Design the upright for the two ends of a welded steel frame that carries a wet bench. All heights are above the floor. The post stands on a foot plate at 35 mm and ends under the roof at 2,298. The frame's other tubes are 50 mm square and get welded to it.

Panels are fixed with M6 screws on three sides. Outer long wall: 300, 900, 1,400, 1,600 and 2,200. End wall: 207, 688 and 1,203, and the post must suit either end of the line. Opposite the long wall, cleats: 350, 1,050, 1,350 and 2,100. All screws are on the faces' middle lines. Every post in the frame also has cross holes for 20 mm bolt sleeves, along the line, at 450 and 2,150; none is fitted here. Loads: 1.5 kN down and, from a beam at 1,130, 725 N m across the line; mild acid fumes. We need 36 a year.

Strength leaves room: the tube chosen here keeps a section modulus of about 11,400 mm³ at its tapped holes, so 725 N m gives 64 MPa, and 1.5 kN adds 2. The threads set the wall. I choose 50 by 50 by 6 mm box tube in S235, because 6 mm gives an M6 screw one full diameter of thread without inserts or welded nuts.

The tube is sawn to 2,263 mm, drilled and tapped. The end wall's three threads are repeated on the opposite face, so one post serves both ends of the line. The long wall's five and the cleats' four have a face each. The two 20.2 mm cross holes follow the common pattern.

Powder coating goes on after the frame is welded, so the seams are covered too. The threads are plugged meanwhile, or the powder would fill them.

The coating doesn't reach the inside of the tube. An open top, the empty cross holes and the unused threads would let the acid fumes in to bare steel, so I close them all. Before coating, a 3 mm steel plate is let 4 mm into the top and welded all round; the seam stays below the rim, since the roof lies there. The cross holes stay open until the coating is baked, to vent the tube. Then a rigid PVC rod, 19.8 mm across and 50 long, goes through each, bedded in neutral silicone at both mouths; silicone wouldn't stick to polypropylene. It ends flush, where a plug's head would hold the end wall off the post. Each thread left open gets an M6 x 6 polypropylene set screw; where a tube or the beam will cover a thread, a steel one goes in before welding.

The model, in OpenSCAD:

```openscad
// Corner post. z = 0 is its foot, 35 mm above the floor; +x faces the long wall, and y runs along the line.

$fn = 96;

HEIGHT = 2310;
SKIRT = 80;  // the walls begin this high, over the black base frame
LINING = 12;
PLAY = 0.2;
END_SCREW_Z = [207, 688, 1203];
WALL_CLEAT_Z = [350, 1050, 1350, 2100];  // the end walls are screwed to the posts from inside
TUBE = 50;
POST_WALL = 6;  // thick enough to tap for M6
POST_R = 9;
FOOT_PLATE_T = 5;
BASE_Z = SKIRT - TUBE;
POST_Z = BASE_Z + FOOT_PLATE_T;
ROOF_Z = HEIGHT - LINING;
TOP_PLATE_T = 3;
TOP_PLATE_SINK = 4;  // let in this deep, so that its weld stays under the roof
BAY_BOLT_Z = [450, 2150];
SLEEVE_D = 20;  // no sleeves here: a plastic rod fills each cross hole after coating
PANEL_SCREW_Z = [300, 900, 1400, 1600, 2200];
eps = 0.01;

module rounded_square(w, r) {
    offset(r) square(w - 2 * r, center = true);
}

module box_tube(length, w, wall, r) {
    linear_extrude(length)
        difference() {
            rounded_square(w, r);
            rounded_square(w - 2 * wall, r - wall);
        }
}

// Holes through one wall of the post; the angle turns them from the +x side.
module wall_holes(d, heights, angle) {
    for (z = heights)
        rotate([0, 0, angle])
            translate([TUBE / 2 - POST_WALL - eps, 0, z - POST_Z])
                rotate([0, 90, 0])
                    cylinder(d = d, h = POST_WALL + 2 * eps);
}

module post() {
    difference() {
        box_tube(ROOF_Z - POST_Z, TUBE, POST_WALL, POST_R);
        for (z = BAY_BOLT_Z)
            translate([0, 0, z - POST_Z])
                rotate([90, 0, 0])
                    cylinder(d = SLEEVE_D + PLAY, h = TUBE + 2 * eps, center = true);
        wall_holes(6, PANEL_SCREW_Z, 0);
        for (side = [-1, 1])
            wall_holes(6, END_SCREW_Z, side * 90);
        wall_holes(6, WALL_CLEAT_Z, 180);
    }
}

// the top plate shuts the tube against fumes
module top_plate() {
    translate([0, 0, ROOF_Z - POST_Z - TOP_PLATE_SINK - TOP_PLATE_T])
        linear_extrude(TOP_PLATE_T)
            rounded_square(TUBE - 2 * POST_WALL + 2 * eps, POST_R - POST_WALL + eps);
}

union() {
    post();
    top_plate();
}
```
